- The face on which customers mount grippers and tools on a robot's wrist.
- Tool side: ISO 9409-1-125-6-M10, so 160 mm outside, an 80 mm H7 recess, six M10 and one 10 mm dowel on a 125 mm circle. This face is the datum, z = 0.
- Robot side: the last reducer's output face, 120 mm across, at z = −18, with a 60 mm spigot 5 mm high and 12 M8 threads on a 100 mm circle. The output is hollow and full of grease; an O-ring lies round the spigot.
- Tools are changed often, and their screws are tightened hard.
- Load: 165 kg centred 250 mm ahead; 1.5 kN m of twist at peak.
- Coolant mist.
- 200 robots a year, each with one.

Both faces are round and must run true to each other, so the flange is turned, then drilled and tapped. I take 42CrMo4 because the M10 threads see many tool changes; they run through the full 18 mm. The rim of the reducer's output covers the inner 2.5 mm of each hole's back, so a longer screw would bear on it and feel tight while the tool is loose. The drawing and the mounting instructions therefore call for tool screws that reach 15 mm into the flange, and never more than 17 mm: that leaves 1 mm for the tolerances of screw, tool and flange. Blackening adds no thickness to the fits, but it keeps off rust from the coolant mist only while it is oiled: what lies bare is wiped with oil at each tool change, and both joint faces are bolted up dry.

The standard's recess is 8 mm deep and the pilot for the reducer's spigot 5.5 mm. Between them a 4.5 mm web stays closed and, with the O-ring, keeps the grease in.

The twelve M8 heads are sunk 10 mm, below the tool face. They are turned 15° off the M10 holes, which leaves at least 6 mm of metal between the two. At about 25 kN each their friction holds 12 × 25 × 0.15 × 0.05 = 2.2 kN m, above the 1.5 kN m peak.

The part in CadQuery (millimetres):

```python
"""Tool flange."""

import math
import cadquery as cq


def polar(radius, angle):
    return radius * math.cos(math.radians(angle)), radius * math.sin(math.radians(angle))


def ring(d, count, start=0.0):
    return [polar(d / 2, start + 360 * k / count) for k in range(count)]


CLEARANCE = 9                                # M8 output screws
COUNTERBORE = 15
OUTPUT_SCREWS = ring(100, 12, 15)
SPIGOT = 60
FLANGE_THICKNESS = 18
TOOL_SCREWS = ring(125, 6)
TOOL_DOWEL = [polar(62.5, 90)]
TOOL_RECESS = 80
TOOL_FLANGE = [(79, -FLANGE_THICKNESS), (80, 1 - FLANGE_THICKNESS), (80, -1), (79, 0), (40.5, 0), (TOOL_RECESS / 2, -0.5), (TOOL_RECESS / 2, -8), (0, -8),
               (0, -12.5), (SPIGOT / 2, -12.5), (SPIGOT / 2, 0.5 - FLANGE_THICKNESS), (30.5, -FLANGE_THICKNESS)]

result = (
    cq.Workplane("XZ")
    .polyline(TOOL_FLANGE).close()
    .revolve(360, (0, 0, 0), (0, 1, 0))
    .faces(">Z").workplane(origin=(0, 0, 0))
    # output screws
    .pushPoints(OUTPUT_SCREWS).cboreHole(CLEARANCE, COUNTERBORE, 10)
    # tool screws, M10; note on the drawing: screws reach 15 in, 17 at most
    .pushPoints(TOOL_SCREWS).hole(10)
    # dowel
    .pushPoints(TOOL_DOWEL).hole(10)
)
```
